- Job: carry two holding magnets below the gimbal of a flying brick gripper.
- Datum: the pivot; x along the tilt axis, y along the brick, z up.
- Magnets: 40 mm across, 20 mm high, one M5 thread in the back. They stand at y = ±38 with pole faces at z = -17, and both must lie flat on one steel plate.
- Gimbal ring: 28 x 14 x 7 mm (x, y, z). A shoulder screw in each x end has a shoulder 4 mm across and 6 mm long. The bar tilts 18° each way about x and stops on the ring.
- Guide above: when the head is pushed up, the guide's end, 21 mm across, is at z = 6. It widens to 25 mm over the next 6 mm. The bar must still tilt 10°.
- Load: 24 N at the pivot, possibly all on one magnet.
- Leads to both magnets come from above and must not tug at them.
- Sand. 10 a year.

The pivot must lie between the magnets, below their backs, so the bar is cranked: flat ends at the magnets' backs and a hub that hangs between them. I mill it from aluminium 6061-T6, with both magnet seats cut in one set-up, because any step between them becomes an air gap at a pole.

The ends are 4 mm thick and 22 mm wide. With all 24 N on one magnet, the stress beside the hub is 24 x 18 / 59 mm³ = 7 MPa.

The hub is 35 mm long in the 36 mm between the magnets. Its socket, 28.4 x 20 mm, takes the ring. The floor lies 5.5 mm below the pivot, where the ring's edge lands at 18°. The side walls are 5.5 mm thick and run on the screws' shoulders in 4.1 mm holes.

Over the hub a trough, 28 mm wide, is cut down to z = 4, so the guide can dip in and the bar still tilts 10°. A hole in the socket's floor lets sand out. Two drilled lugs hold the leads.

The model, in build123d:

```python
"""Magnet bar. About the pivot. The hub with the gimbal's socket hangs between the magnets, and the guide dips into the trough above it."""

import math
from build123d import *

UP = (Align.CENTER, Align.CENTER, Align.MIN)
M5_CLEAR = 5.5
MAGNET_FACE_Z = -170
MAGNET_H = 20
MAGNET_PITCH = 76
PIVOT_Z = -153
TILT = 18
SHOULDER_D = 4
SHOULDER_L = 6
SHOULDER_PLAY = 0.1
GIMBAL = (28, 14, 7)
GIMBAL_PLAY = 0.2
BAR_SEAT, BAR_OVER, BAR_UNDER = MAGNET_FACE_Z + MAGNET_H - PIVOT_Z, 4, 7.5  # magnet seats, and the hub's top and underside
BAR_QUARTER = [(GIMBAL[0] / 2 + SHOULDER_L - 0.3, 10, 6), (11, 20, 7), (11, 49, 10)]
BAR_T, BAR_HUB_L, BAR_TROUGH = 4, 35, 28
BAR_SOCKET = (GIMBAL[0] + 2 * GIMBAL_PLAY, 20, 3.5)
BAR_FLOOR = GIMBAL[1] / 2 * math.sin(math.radians(TILT)) + GIMBAL[2] / 2 * math.cos(math.radians(TILT))  # the ring lands on it
LUG, LUG_Y, LUG_H, LUG_HOLE, LUG_HOLE_H = (8, 5, 1.5), 24, 5.5, 3, 2.2  # the leads are tied to these


def both_sides(half):
    """Corners on the +y side, listed toward -x, with their mirror images."""
    return half + [(x, -y, r) for x, y, r in reversed(half)]


def left_and_right(half):
    """Corners on the +x side, listed toward +y, with their mirror images."""
    return half + [(-x, y, r) for x, y, r in reversed(half)]


def outline(corners):
    """A polygon through corners (x, y, radius), anticlockwise."""
    with BuildSketch() as shape:
        Polygon(*[(x, y) for x, y, _ in corners], align=None)
        for x, y, radius in corners:
            fillet(shape.vertices().sort_by_distance((x, y, 0))[0], radius)
    return shape.sketch


BAR_OUTLINE = both_sides(left_and_right(BAR_QUARTER))
BAR_HOLES = [(0, k * MAGNET_PITCH / 2) for k in (-1, 0, 1)]  # sand falls out through the middle one

rim = outline(BAR_OUTLINE)
with BuildPart() as bar:
    extrude(Plane.XY.offset(BAR_SEAT) * rim, -BAR_SEAT - BAR_UNDER)
    Box(MAGNET_PITCH, BAR_HUB_L, MAGNET_PITCH, mode=Mode.INTERSECT)
    extrude(Plane.XY.offset(BAR_SEAT) * rim, BAR_T)
    with Locations((0, 0, BAR_OVER)):
        Box(MAGNET_PITCH, BAR_TROUGH, MAGNET_H, align=UP, mode=Mode.SUBTRACT)
    with BuildSketch(Plane.XY.offset(BAR_OVER)):
        RectangleRounded(*BAR_SOCKET)
    extrude(amount=-BAR_OVER - BAR_FLOOR, mode=Mode.SUBTRACT)
    with Locations(Plane.YZ):
        Hole((SHOULDER_D + SHOULDER_PLAY) / 2)
    with Locations(*BAR_HOLES):
        Hole(M5_CLEAR / 2)
    with BuildSketch(Plane.XY.offset(BAR_SEAT + BAR_T)):
        with GridLocations(0, 2 * LUG_Y, 1, 2):
            RectangleRounded(*LUG)
    extrude(amount=LUG_H)
    with Locations(*[(0, y, BAR_SEAT + BAR_T + LUG_HOLE_H) for y in (-LUG_Y, LUG_Y)]):
        Cylinder(LUG_HOLE / 2, LUG[1], rotation=(90, 0, 0), mode=Mode.SUBTRACT)

result = bar.part
```
